A child building a wooden gripper pushes this retainer by hand onto a plain 2 mm steel pin, to keep a plywood layer from sliding off. The pin has a 0.5 mm chamfer at its end and stands at least 6.5 mm out of a 1.9 or 2.2 mm hole in the wood; the retainer must stay wherever it is set, hold 2 N along the pin, and still come off for repair. At the tightest place two such pins stand 8 mm apart, each with its own retainer, and 240,000 are needed a year.

The retainer has to grip a smooth shank at any height, so it works by stretch alone. A 1.9 mm bore on a 2 mm pin stretches by 5 %, which soft LDPE takes without splitting. I estimate 20 N of grip when new and about a third of that once the plastic relaxes, still above 2 N; this is to be tested.

It is 5 mm across and 3.5 mm long: large enough for fingers, wide enough to bear on wood around the 2.2 mm hole, and 3 mm clear of its neighbour.

Injection moulding suits the volume. The outside has 1° of draft each way from the middle, where the mould parts. The bore is straight, formed by one core pin, so no parting step spoils the grip. Both bore ends have a 0.3 mm chamfer, so the ring goes on either way round.

The model, in CadQuery:

```python
"""Ring. Alike at both ends, and drafted from its middle plane, z = 0."""

from math import radians, tan
import cadquery as cq

PIN_D = 2
RING_D, RING_LENGTH, RING_LEAD_IN, RING_DRAFT = 5, 3.5, 0.3, 1
RING_BORE = PIN_D - 0.1  # it grips the shank with about 20 N

bore, end = RING_BORE / 2, RING_LENGTH / 2
rim = RING_D / 2 - end * tan(radians(RING_DRAFT))

ring = (
    cq.Workplane("XZ")
    .polyline([(bore, -end), (rim, -end), (RING_D / 2, 0), (rim, end), (bore, end)])
    .close()
    .revolve(360, (0, 0), (0, 1))
)
ring = ring.faces("|Z").edges(cq.selectors.RadiusNthSelector(0)).chamfer(RING_LEAD_IN)
ring = ring.faces("|Z").edges(cq.selectors.RadiusNthSelector(-1)).fillet(RING_LEAD_IN)

result = ring
```
